Close the free end of a robot's boom. The boom is S235 square hollow section, 250 x 250 with a 6 mm wall and 12 mm outside corner radii. An arm of about 100 kg hangs from a pad welded under it right at this end, so the section must not be able to rack out of square there.

The pad runs 10 mm past the end of the tube, and the closure shouldn't stick out beyond the pad. The whole boom is stress relieved after welding. It works indoors, among paint overspray. We build twelve a year.

A flat plate welded all round does both jobs: it shuts the tube, and it ties the four walls together so that the arm's pull can't turn the square into a diamond. I cut it from S235, the boom's own steel, so it welds and paints the same way.

The outline repeats the tube, 250 square with 12 mm corners, so the seam follows one edge all the way round and nothing overhangs. It's 6 mm thick like the tube's wall, and the face stays 4 mm short of the pad's end.

A square edge would lie flush with the tube and leave the weld no groove. Underneath, where the pad has to lie flat, grinding the bead flush would take most of it away. So the plate has a 4 mm bevel at 45 degrees, ground all round on the side toward the tube. With the groove filled, 4 of the wall's 6 mm stay welded after the bead is ground off, and the other 2 mm seat the plate. It must be welded on before the pad, and the seam ground flush underneath.

There's also a 6 mm hole on the centreline, 105 below the middle. It lets the hot air out while the boom is welded and stress relieved, so it mustn't be plugged before then. Laser cutting makes outline and hole in one go, and tumbling takes off the burr.

The model, in FreeCAD:

```python
"""Boom cap, drawn lying flat: y points up on the boom, and the face at z = 0 lies against the tube."""

import FreeCAD as App
import Part
from FreeCAD import Vector

END_PLATE_T = 6
BOOM = (250, 250, 6)
WELD_BEVEL = 4  # at 45 degrees: the groove that keeps the weld when its bead is ground flush


def block(xs, ys, zs, radius):
    """A box between two x, two y and two z, with its upright edges rounded."""
    box = Part.makeBox(span(xs), span(ys), span(zs), Vector(xs[0], ys[0], zs[0]))
    upright = [e for e in box.Edges if abs(e.CenterOfMass.z - sum(zs) / 2) < 1e-3]
    return box.makeFillet(radius, upright)


def span(ends):
    return ends[1] - ends[0]


def about(size):
    return -size / 2, size / 2


def plate(width, length, thickness, *patterns, radius=4):
    """A cut plate on z = 0 with patterns of through holes (points, diameter)."""
    part = block(about(width), about(length), (0, thickness), radius)
    for points, d in patterns:
        for x, y in points:
            part = part.cut(Part.makeCylinder(d / 2, thickness, Vector(x, y, 0)))
    return part


cap = plate(*BOOM[:2], END_PLATE_T, ([(0, -105)], 6), radius=2 * BOOM[2])
bottom = min(cap.Faces, key=lambda f: f.CenterOfMass.z)
cap = cap.makeChamfer(WELD_BEVEL, bottom.OuterWire.Edges)  # on the side toward the tube

result = cap
Part.show(result)
```
